The rotor core of a ten-pole servo motor is built from this sheet, in two bonded packs of 30 mm.
- Shaft: seat 28.04 js5, keyway 4 wide, its floor 12.45 from the axis. The packs are pressed on and must never come loose.
- Magnets: ten to a pack, flat underneath, 18 wide, 4 thick in the middle and 1.5 at the edges, bonded on. Their crowns lie at a radius of 36.25.
- The poles of the two packs must stand 3 degrees apart, with one keyway and one kind of sheet.
- 28.65 Nm peak, up to 3,000 rpm; low inertia is welcome.
- 1.44 million a year.

One progressive die makes every sheet, from 0.5 mm M400-50A with bonding varnish. The key tab stands 1.5 degrees off a pole. Turn one pack over and its poles move to the other side of the keyway, which gives the 3 degrees without a second die.

The rim has ten flats, 64.5 across, so magnets 4 thick end at 36.25. Between them stand nibs 2.4 wide and about 0.7 high, which place each magnet with 0.2 to spare on both sides and stay below its edge.

The bore is 28 ±0.032, 0.04 tight on the shaft as drawn and still just tight at the upper limit. Ten holes of 9 mm lie under the pole centres, where the flux parts to both sides. They take about 290 g out of the whole core and leave 4.5 mm of iron inside them.

The model, in CadQuery:

```python
"""Rotor lamination."""

import math
import cadquery as cq

SHEET = 0.5
POLES = 10
SKEW = 3  # degrees between the rows, half a cogging period
CORE_FLATS = 64.5
CORE_BORE = 28
CORE_HOLES = (9, 46)  # diameter, circle
NIB = (2.4, 34.2)  # between the magnets: width, radius
TAB = (3.8, 1.3)  # key tab: width, height


def polar(radius, angle):
    return radius * math.cos(math.radians(angle)), radius * math.sin(math.radians(angle))


def turned_by(point, angle):
    c, s = polar(1, angle)
    return point[0] * c - point[1] * s, point[0] * s + point[1] * c


def from_axis(edge):
    return math.hypot(edge.Center().x, edge.Center().y)


POLE_ANGLES = [SKEW / 2 + k * 360 / POLES for k in range(POLES)]


def rotor_corners():
    """The rim of the core: a flat for each magnet, and a nib between them."""
    half = 180 / POLES
    root = (CORE_FLATS / 2 - NIB[0] / 2 * polar(1, half)[1]) / polar(1, half)[0]
    nib = [(root, -NIB[0] / 2), (NIB[1], -NIB[0] / 2), (NIB[1], NIB[0] / 2), (root, NIB[0] / 2)]
    return [turned_by(p, a + half) for a in POLE_ANGLES for p in nib]


tab = (
    cq.Workplane("XY")
    .center(CORE_BORE / 2, 0)
    .rect(2 * TAB[1], TAB[0])
    .extrude(SHEET)
    .edges("|Z")
    .fillet(0.3)
)

lamination = (
    cq.Workplane("XY")
    .polyline(rotor_corners())
    .close()
    .extrude(SHEET)
    # roots of the nibs, then their tips
    .edges("|Z")
    .filter(lambda e: from_axis(e) < NIB[1] - 0.2)
    .fillet(0.25)
    .edges("|Z")
    .filter(lambda e: from_axis(e) > NIB[1] - 0.2)
    .fillet(0.3)
    .pushPoints([(0, 0)])
    .circle(CORE_BORE / 2)
    .cutBlind(SHEET)
    .union(tab)
    .polarArray(CORE_HOLES[1] / 2, SKEW / 2, 360, POLES)
    .circle(CORE_HOLES[0] / 2)
    .cutBlind(SHEET)
)

result = lamination
```
